- Pressure piece of a dry slipping clutch that guards a robot's lever drive.
- Datum: the outer face of the friction lining it presses on, distances away from the lining.
- Lining: 18.2 mm inside, 32 mm outside.
- Hub through the middle: 18 mm, with two flats 16.6 mm apart from before the datum onward. Its thread starts at 10.7 mm. The disc must turn with the hub and slide along it.
- Springs: two disc springs, 35.5 outside and 18.3 mm inside, push with 780 N. The first bears by its inner edge.
- Obstacle: a fixed block stands 16.5 mm from the axis, between 1.5 and 7.5 mm.
- Torque through this piece: 4 N m, half of the clutch's 8.
- Dry, inside a sealed hull, with occasional slipping.
- 100 a year.

The springs have a radius of 17.75 mm and the block stands at 16.5 mm, so they must sit beyond it. That sets the shape: a plate 32 mm across and 2.5 mm thick on the lining, and a 23 mm boss that carries the springs out to 10 mm. They clear the block by 2.9 mm, and the boss ends before the hub's thread.

The plate passes the block by 0.5 mm. The boss's end gives the first spring's inner edge a ring from 18.2 to 22.2 mm to bear on.

The bore has two flats 16.8 mm apart, with 0.1 mm of play on each side for sliding. They run the full 10 mm, which spreads the 4 N m and keeps the disc square. Their corners are rounded 2 mm for the milling cutter.

It is turned from 42CrMo4, then milled and hardened. The friction face is ground last, so that it is flat on the lining.

CAD program (OpenSCAD, mm):

```openscad
// Clutch disc.

$fn = 96;

LEAD_IN = 0.4;
OUTER_R = 2;
CLUTCH_D = 18;
CLUTCH_AF = 16.6;
PLATE_D = 32;
PLATE_T = 2.5;
DISC_BOSS_D = 23;
DISC_L = 10;

eps = 0.01;

// One diameter of a turned outline, with a chamfer at its upper end.
function barrel(d, z0, z1, c1 = LEAD_IN) =
    [[d / 2, z0], [d / 2, z1 - c1], [d / 2 - c1, z1]];

module two_flats(d, across) {
    intersection() {
        circle(d = d);
        square([d, across], center = true);
    }
}

// Turns with the hub's flats.
module disc_bore() {
    offset(r = OUTER_R)
        offset(delta = -OUTER_R)
            two_flats(CLUTCH_D + 0.2, CLUTCH_AF + 0.2);
}

difference() {
    rotate_extrude()
        polygon(concat(
            [[0, 0]],
            barrel(PLATE_D, 0, PLATE_T),
            barrel(DISC_BOSS_D, PLATE_T, DISC_L),
            [[0, DISC_L]]
        ));
    translate([0, 0, -eps])
        linear_extrude(DISC_L + 2 * eps)
            disc_bore();
}
```
